Each card has two of these, on opposite edges of its board. They drop into server pockets to place the card roughly, and keep its lower contacts off a bench.

Datum: middle of the board's lower edge; board toward +y, z up, in mm. The board is 2.0 thick. A plate 1.4 thick lies under it, 3.45 to each side of centre. Its two catches stand out to x = ±3.95, with ramps from y = 6.7 to 7.9 and locking faces at y = 8.5. Behind each lies a ledge, as far out, from z = −0.9 to −1.4. The server's seat, up to 20 wide, touches the plate from below for y over 0.75.

The pocket is 12.5 wide, with its outer wall at y = −1.5 and its floor at z = −3.9. A cable plate may lie above z = 3.4. Contacts reach z = −1.6.

Half the card's weight is 0.5 N. Fit without tools or glue. Any plastic must be UL 94 V-0; 400,000 a year.

The cap has to slide on from the edge and lock to the plate, so I mould it in PC-ABS V0, which stands a snap. The body is 12.3 mm wide and 1.4 mm thick, leaving 0.1 mm a side in the pocket once its 0.15 mm of outward play is pushed in.

Two lips reach 0.4 mm over the board, and two arms run beneath it, so the edge is held from both sides. The lips need a slide in the mould. Each arm is 1.6 mm thick and springs out by 0.45 mm to pass its catch. With 8.65 mm to the barb, the strain is 1.5 × 1.6 × 0.45 / 8.65² = 1.4%, acceptable for a single snap.

The arms are 1.3 mm high, so they clear the seat. Their barbs are cut thinner and lie over the ledges, which stop them from dropping off.

Two feet with round toes reach z = −3.6 mm. They keep the contacts 2 mm off a bench and clear the pocket's floor by 0.3 mm.

CAD program (FreeCAD, mm):

```python
"""Edge cap. Origin: the middle of the board's lower edge; the board lies toward +y."""

from math import radians, tan
import FreeCAD as App
import Part
from FreeCAD import Vector

DRAFT = 0.6
BOARD_T = 2
TONGUE_D = 52
FRAME_W = 6.9
FRAME_T = 1.4
CATCH_Y = 17.5
CATCH_OUT = 0.5
LEDGE_T = 0.5
LOOSE = 0.05
CAP_W, CAP_T, CAP_TOP, CAP_R = 12.3, 1.4, 1, 0.3
FOOT_W, FOOT_H, FOOT_LEAN, SOLE_RISE, ARCH_R, BLEND_R = 2.6, 3, 12, 0.3, 1.3, 0.7
TOE_W, TOE_H, TOE_TIP = 1.3, 0.6, 0.6
CAP_LIP_W, CAP_LIP, CAP_LIP_T = 2.6, 0.4, 0.9
CAP_ARM_T, CAP_ARM_H, CAP_BARB_L, CAP_PLAY = 1.6, FRAME_T - 0.1, 1.4, 0.15


def drafted(outline, start, end, draft=DRAFT):
    """A moulded block that narrows from the height start to the height end.

    The outline is convex and runs counterclockwise.
    """
    inset = abs(end - start) * tan(radians(draft))
    wide = [Vector(x, y, start) for x, y in outline]
    narrow = []
    for i, point in enumerate(wide):
        u = (point - wide[i - 1]).normalize()
        v = (wide[(i + 1) % len(wide)] - point).normalize()
        narrow.append(point + (v - u) * (inset / u.cross(v).z) + Vector(0, 0, end - start))
    loops = [wide, narrow]
    loops += [[wide[i - 1], wide[i], narrow[i], narrow[i - 1]] for i in range(len(wide))]
    return Part.Solid(Part.Shell([Part.Face(Part.makePolygon(loop + loop[:1])) for loop in loops]))


arm_x = FRAME_W / 2 + CATCH_OUT + LOOSE
barb_y = TONGUE_D / 2 - CATCH_Y + CAP_PLAY
half, top, tip, slope = CAP_W / 2, BOARD_T + CAP_TOP, -FOOT_H - TOE_H, tan(radians(DRAFT))
rounded = [((half - FOOT_W - FOOT_H * tan(radians(FOOT_LEAN)), 0), ARCH_R), ((half - FOOT_W, SOLE_RISE - FOOT_H), BLEND_R), ((half - TOE_W, -FOOT_H), BLEND_R),
           ((half - TOE_TIP, tip), CAP_R), ((half + tip * slope, tip), CAP_R), ((half - top * slope, top), CAP_R)]

# Each foot slopes from a round toe into the arch
corners = [corner for corner, _ in rounded]
profile = [(0, 0), *corners[:-1], (half, 0), corners[-1], (0, top), (0, 0)]
face = Part.Face(Part.makePolygon([Vector(x, -2 * CAP_T, z) for x, z in profile]))
face = face.extrude(Vector(0, 4 * CAP_T, 0))
for (x, z), r in rounded:
    corner = Vector(x, 0, z)
    edge = min(face.Edges, key=lambda e: e.CenterOfMass.distanceToPoint(corner))
    face = face.makeFillet(r, [edge])
face = face.fuse(face.mirror(Vector(0, 0, 0), Vector(1, 0, 0)))
outline = [(-CAP_W, -CAP_T), (CAP_W, -CAP_T), (CAP_W, 0), (-CAP_W, 0)]
blocks = drafted(outline, 0, top).fuse(drafted(outline, 0, -CAP_W))

# Short lips over the board
lips = [
    Part.makeBox(CAP_LIP_W, 2 * CAP_LIP, 2 * CAP_LIP_T, Vector(x, -CAP_LIP, top - CAP_LIP_T))
    for x in (-half, half - CAP_LIP_W)
]
cap = face.common(blocks.multiFuse(lips))

# Arms under the board snap behind the plate's catches, where their barbs lie on its ledges
arm_end = barb_y + CAP_BARB_L
arm = drafted(
    [(arm_x, -CAP_T / 2), (arm_x + CAP_ARM_T, -CAP_T / 2), (arm_x + CAP_ARM_T, arm_end), (arm_x, arm_end)],
    0, -CAP_ARM_H,
)
barb = drafted(
    [(arm_x + CAP_ARM_T, barb_y), (arm_x + CAP_ARM_T, arm_end), (arm_x, arm_end),
     (arm_x - CATCH_OUT, barb_y + CAP_BARB_L / 3), (arm_x - CATCH_OUT, barb_y)],
    0, -CAP_ARM_H,
)
arm = arm.fuse(barb)
cap = cap.multiFuse([arm, arm.mirror(Vector(0, 0, 0), Vector(1, 0, 0))])
ledges = Part.makeBox(
    2 * (arm_x + LOOSE), CAP_W, FRAME_T,
    Vector(-arm_x - LOOSE, barb_y - LOOSE, LEDGE_T + LOOSE - 2 * FRAME_T),
)

result = cap.cut(ledges).removeSplitter()
Part.show(result)
```
